This part closes the rear of a stack of two wrist actuators. Stations are measured rearward from the face that lies on the actuator's body, which is 116 mm across with an 80 mm chamber. Angles are from the top.

- The rotor's 56 mm hub runs against that face. Its 45 mm journal passes through, turning at up to 120°/s.
- An O-ring in the body's end face, in a groove from 84.2 to 90.8 mm across, seals on the plate.
- A ball bearing, 45 × 68 × 12, guides the journal and takes up to 8.5 kN of side load.
- A hollow angle sensor, 70 mm outside and 10 mm long, sits on the journal behind the bearing and ends at station 37.
- Six M6 screws clamp the stack from behind, on a 102 mm circle at 30° and every 60°. Two 6 mm dowels lie on it at ±60°.
- Two spacers for a pipe union stand behind, at 46 mm radius and ±120°, each with an M5 screw.

Pressure is 70 bar, with 100 bar shocks. No oil may reach bearing or sensor; leakage can drain downward. We build 20 a year.

Seals, bearing and sensor must share one axis, so the plate is turned, in grey iron, against which the rotor can run.

Oil meets three barriers in turn. A face seal in a groove bears on the hub. What passes it drains at station 5 through a 3 mm hole to an M5 port, on a flat milled at the bottom. A PTFE glide seal at station 9 then closes the journal.

The bearing seat starts at station 13, 0.02 mm under size for a press fit. The sensor's 70 mm seat runs from 27 to 37.

The flange is 24 mm thick. Behind it only a 76 mm hub goes on to station 37, which leaves the rear face free for the screw heads and two M5 threads, 10 mm deep, for the spacers.

At 100 bar the oil pushes on the ring between the inside of the face seal's groove, 49.4 mm across, and the outside of the O-ring's groove, 90.8 mm across: about 10 × 4,559 mm² = 45.6 kN, or 7.6 kN a screw. An M6 screw of class 8.8, tightened to 10 N m, clamps with about 9 kN, but friction can take a quarter of that, and 6.8 kN would let the joint open. The screws must therefore be of class 12.9, tightened to 14 N m: they clamp with about 12.6 kN, or 9.4 kN at worst, so the joint stays shut.

The model, in FreeCAD:

```python
"""Rear plate. z runs rearward from the face that lies on the actuator's body, and x points to the top."""

import math
import FreeCAD as App
import Part
from FreeCAD import Vector

RUN = 0.06
REGISTER = 0.12
TIGHT = 0.02
PITCH = {3: 0.5, 4: 0.7, 5: 0.8, 6: 1, 8: 1.25, 10: 1.5, 12: 1.75, 16: 2, 20: 2.5}
CLEAR = {3: 3.4, 4: 4.5, 5: 5.5, 6: 6.6, 8: 9, 10: 11, 12: 13.5, 16: 17.5, 20: 22}
PORT = {5: (0.8, 5, 8), 8: (1, 8, 10), 12: (1.5, 12, 17), 16: (1.5, 12, 22), 18: (1.5, 12, 24)}    # flat-faced oil ports, from M8 to ISO 9974: pitch, stud, hexagon
PLATE_DRAIN = 3
GROOVE = {1.5: (2.1, 1.15), 2: (2.7, 1.6), 2.5: (3.3, 2)}                        # cord of a static O-ring: groove width and depth
GLIDE = {2.2: 2.45, 3.2: 3.75, 4.2: 5.5}
MID_GLIDE = 3.2
BEARINGS = {"32018": (90, 140, 32, 1750), "32008": (40, 68, 19, 280), "32007": (35, 62, 18, 230), "61909": (45, 68, 12, 130),
            "16005": (25, 47, 8, 56), "6005": (25, 47, 12, 80), "16004": (20, 42, 8, 50), "6002": (15, 32, 9, 30)}
SPINDLE_END = 60
FACE_SEAL = (50.2, 2.5)
RING_RESOLVERS = {"Waist": (SPINDLE_END, 100, 20), "Roll": (45, 70, 10), "Neck": (45, 70, 10)}
STACK_OD = 116
STACK_CIRCLE = 102
STACK_PILOT = 76
STACK, LAND, PLATE_L = (13, 38, 90, 115, 139), 12, (26, 37)                     # faces of the whole stack from its front mount, of which the last two are this flange's; an end plate's seal land, and its length without and with a resolver
LEAK_AT, SHAFT_SEAL_AT, PLATE_FLAT = 5, 9, 57.5                                 # from an end plate's face to its leak-off and its shaft seal; the flat for the banjo
UNION_POSTS = (46, 120)
X, Z = Vector(1, 0, 0), Vector(0, 0, 1)
SIDES = (1, -1)


def polar(r, angle, z=0):
    return Vector(r * math.cos(math.radians(angle)), r * math.sin(math.radians(angle)), z)


def ring_of(d, count, z, start=0):
    return [polar(d / 2, start + 360 * k / count, z) for k in range(count)]


def turned(*profile):
    """Revolves a closed profile of (diameter, station) or (diameter, station, chamfer)."""
    points, corners = [Vector(p[0] / 2, 0, p[1]) for p in profile], []
    for k, p in enumerate(points):
        cut = profile[k][2] if len(profile[k]) == 3 else 0
        corners += [p + (q - p).normalize() * cut for q in (points[k - 1], points[(k + 1) % len(points)])] if cut else [p]
    face = Part.Face(Part.makePolygon(corners + corners[:1]))
    return face.revolve(Vector(0, 0, 0), Z, 360)


def groove(d, at, width, depth):
    """Profile points of a groove: in a shaft run upward, or, with a negative depth, in a bore run downward."""
    half = math.copysign(width / 2, depth)
    return [(d, at - half), (d - 2 * depth, at - half), (d - 2 * depth, at + half), (d, at + half)]


def bore_glide(d, at, width, gap=RUN):
    return groove(d + gap, at, width, gap / 2 - GLIDE[width])


def drill(body, points, way, d, depth):
    for p in points:
        body = body.cut(Part.makeCylinder(d / 2, depth, p, way))
    return body


def ream(body, points, way, d, depth):
    """A hole to H7."""
    return drill(body, points, way, d, depth)


def tap_drill(d, pitch):
    return round(d - pitch + 0.01, 1)


def tap(body, points, way, d, depth, pitch=None):
    """A blind thread, with the tap drill running on below it."""
    pitch = pitch or PITCH[d]
    body = drill(body, points, way, d, depth)
    return drill(body, points, way, tap_drill(d, pitch), depth + 2.5 * pitch)


def port_thread(stud, pitch):
    """The thread runs one and a half pitches past the stud."""
    return math.ceil(2 * stud + 3 * pitch) / 2


def port(body, points, way, size, d, depth):
    """A threaded oil port that runs on as a drilling."""
    pitch, stud, _ = PORT[size]
    body = tap(body, points, way, size, port_thread(stud, pitch), pitch)
    return drill(body, points, way, d, depth)


def ring_groove(z, way, bore, cord):
    """Profile points of the groove of a face O-ring about the z axis, run outward."""
    (width, depth), mean = GROOVE[cord], bore + cord
    return [(mean - width, z), (mean - width, z + way * depth), (mean + width, z + way * depth), (mean + width, z)]


STACK_BOLTS, STACK_DOWELS = ring_of(STACK_CIRCLE, 6, 0, 30), [polar(STACK_CIRCLE / 2, s * 60) for s in SIDES]
POST_HOLES = [polar(UNION_POSTS[0], s * UNION_POSTS[1]) for s in SIDES]


def on_z(z, points):
    return [Vector(p.x, p.y, z) for p in points]


def stack_holes(body, low, high):
    """The dowels' holes are reamed through the clamped stack, whose bores stand on one mandrel."""
    body = drill(body, on_z(low, STACK_BOLTS), Z, CLEAR[6], high - low)
    return ream(body, on_z(low, STACK_DOWELS), Z, 6, high - low)


def end_plate(thick, long):
    """Closes a wrist actuator at z = 0, where a face seal bears on the rotor's hub. A leak-off follows, then the shaft seal,
    a bearing of the rotor and, in a long plate, the resolver."""
    d, cup, _, _ = BEARINGS["61909"]
    hub, ring, step = STACK_PILOT - REGISTER, RING_RESOLVERS["Roll"][1], long - RING_RESOLVERS["Roll"][2]
    end = [(hub, thick), (hub, long, 1), (ring, long, 0.5), (ring, step), (cup - TIGHT, step, 0.5)] if long > thick else [(cup - TIGHT, long, 0.8)]
    body = turned((d + RUN, 0, 0.5), *ring_groove(0, 1, *FACE_SEAL), (STACK_OD, 0, 0.5), (STACK_OD, thick, 0.5), *end,
                  (cup - TIGHT, LAND + 1), (cup - 6, LAND + 1), (cup - 6, LAND), (d + RUN, LAND), *bore_glide(d, SHAFT_SEAL_AT, MID_GLIDE))
    body = body.cut(Part.makeBox(STACK_OD - PLATE_FLAT, 2 * STACK_OD, thick, Vector(-STACK_OD, -STACK_OD, 0)))
    body = port(body, [Vector(-PLATE_FLAT, 0, LEAK_AT)], X, 5, PLATE_DRAIN, PLATE_FLAT - d / 2 + 0.5)
    return stack_holes(body, 0, thick)


plate = end_plate(STACK[4] - STACK[3], PLATE_L[1])
plate = tap(plate, on_z(STACK[4] - STACK[3], POST_HOLES), -Z, 5, 10)

result = plate
Part.show(result)
```
